When the operator strokes the jig grinder's quill by hand, he reads its depth on a dial behind the handwheel. One turn is 80.1 mm of stroke, and one line should be 0.5 mm. He must be able to set zero at any position.

All lengths are from the shoulder on the wheel's shaft, outward:
- Shaft 20 mm, shoulder 24 mm in diameter.
- Handwheel hub: inner face at 27.9 mm, drawn toward the shoulder by a nut; its key starts 1 mm further out.
- It is 53 mm in diameter for 17.5 mm, then 75 mm.
- Behind the dial, 0.1 mm below the shoulder, is the face of a round boss on the head, 84 mm in diameter, with the index line on its rim.
- A box beside the dial limits its radius to 48 mm.

Load: the nut's clamping force. Oily hands, grinding dust. 120 a year.

**Scale.** 80.1 / 0.5 gives 160 lines. I make the dial 84 mm in diameter, flush with the boss, so that lines and index meet on one surface. The lines are then π x 84 / 160 = 1.65 mm apart. They are 4 mm long, each fifth one 6.4 mm. With lines alone he would have to count them from his zero to read a depth, 140 of them for 70 mm. So the figures 0 to 70, 3 mm high, stand beyond every twentieth line (20 x 0.5 = 10 mm), and rise as the quill goes down. They read outward along the shaft, which sets them upright at the index in front of him.

**Zero.** The bore is a plain 20 mm without a keyway. A web 27.9 mm thick fills the space between shoulder and hub, and the nut clamps it there. With the nut slackened, the dial turns freely to any zero.

**Grip.** The rim runs on over the hub to 43.9 mm, which gives fingers something to hold; it has a 2 mm groove. The recess for the hub is 56 mm in diameter, which leaves 1.5 mm all round, and the rim stops 1.5 mm short of the hub's step.

It is turned from steel C45 and engraved on the mill, the figures with a 0.4 mm cutter.

CAD program (build123d, mm):

```python
"""Feed dial. z runs outward along the wheel's shaft, whose shoulder lies at z = 120.1."""

import math
from build123d import *

Z = Vector(0, 0, 1)
ADD = Mode.ADD
CUT = Mode.SUBTRACT
TICK_CUTTER = 1.191
TICK_DEPTH = 0.15
JOURNAL_D = 20
FEED_MODULE = 1.5
FEED_TEETH = 17
FEED_SEAT = 120
FEED_PITCH, FEED_LINE = math.pi * FEED_MODULE, 0.5  # one turn is 80.1 of the stroke, and one line of the dial 0.5
FEED_DIAL_R = 42
FEED_HUB_Z = (148, 184)
FEED_DIAL_GROOVE = (144, 146)
FIGURE_GRID, FIGURE_PITCH, FIGURE_CUTTER = (1.4, 1.3), 2.5, 0.4  # figures 3 high
# The cutter's path through each of the figures 0 to 7, on a grid 1 wide and 2 high
FIGURE_PATHS = [[(0, 0), (0, 2), (1, 2), (1, 0), (0, 0)], [(1, 0), (1, 2)],
                [(0, 2), (1, 2), (1, 1), (0, 1), (0, 0), (1, 0)], [(0, 2), (1, 2), (1, 1), (0, 1), (1, 1), (1, 0), (0, 0)],
                [(0, 2), (0, 1), (1, 1), (1, 2), (1, 0)], [(1, 2), (0, 2), (0, 1), (1, 1), (1, 0), (0, 0)],
                [(1, 2), (0, 2), (0, 0), (1, 0), (1, 1), (0, 1)], [(0, 2), (1, 2), (1, 0)]]
HERE = Location()


def sin(a):
    return math.sin(math.radians(a))


def cos(a):
    return math.cos(math.radians(a))


def polar(r, a, z=0):
    return Vector(r * cos(a), r * sin(a), z)


def outline(points):
    """A sketch through corners (u, v) or (u, v, radius); a negative radius is a chamfer."""
    with BuildSketch() as sketch:
        Polygon(*[p[:2] for p in points], align=None)
        for u, v, r in (p for p in points if len(p) > 2 and p[2]):
            (fillet if r > 0 else chamfer)(sketch.vertices().sort_by_distance((u, v, 0))[0], abs(r))
    return sketch.sketch


def oblong(us, vs, r=0):
    return [(us[0], vs[0], r), (us[1], vs[0], r), (us[1], vs[1], r), (us[0], vs[1], r)]


def turned(points, place=HERE, mode=ADD):
    """A profile (r, z) or (r, z, radius) revolved about the z of that place."""
    revolve(place * (Plane.XZ * outline(points)), Axis.Z.located(place), mode=mode)


def tick_lines(r, length, count, step, start):
    """Where the cutter stands for each line on a rim, and how long the line is: each fifth one is longer."""
    return [(polar(r + TICK_CUTTER / 2 - TICK_DEPTH, start + step * k), length * (1.6 if k % 5 == 0 else 1)) for k in range(count)]


def ticks(r, z, length, count, step, start=0):
    add([Solid.make_cylinder(TICK_CUTTER / 2, abs(size), Plane(at + Z * min(z, z + size), at, Z)) for at, size in tick_lines(r, length, count, step, start)], mode=CUT)


def feed_ticks():
    count = round(FEED_PITCH * FEED_TEETH / FEED_LINE)
    return FEED_DIAL_R, FEED_SEAT + 0.1, 4, count, 360 / count


def figures(r, z, length, count, step):
    """The depth beyond every twentieth line: upright at the index in front, and rising as the quill goes down."""
    (wide, high), start = FIGURE_GRID, z + 1.6 * length + 1.5
    for k in range(0, count, 20):
        with BuildSketch() as figure:
            for place, digit in enumerate(str(round(k * FEED_LINE))):
                path = [(place * FIGURE_PITCH + u * wide, (v - 1) * high) for u, v in FIGURE_PATHS[int(digit)]]
                for (u0, v0), (u1, v1) in zip(path, path[1:]):
                    with Locations(((u0 + u1) / 2, (v0 + v1) / 2)):
                        Rectangle(abs(u1 - u0) + FIGURE_CUTTER, abs(v1 - v0) + FIGURE_CUTTER)
        way = polar(1, step * k)
        extrude(Plane(way * (r - TICK_DEPTH) + Z * start, Z, way) * figure.sketch, 1, dir=way, mode=CUT)


r, back, *_ = feed_ticks()
with BuildPart() as part:
    turned([(JOURNAL_D / 2, back), (r, back), *oblong((r, r - 2), FEED_DIAL_GROOVE), (r, 164, -2), (28, 164), (28, FEED_HUB_Z[0]), (JOURNAL_D / 2, FEED_HUB_Z[0])])
    ticks(*feed_ticks())
    figures(*feed_ticks())

result = part.part
```
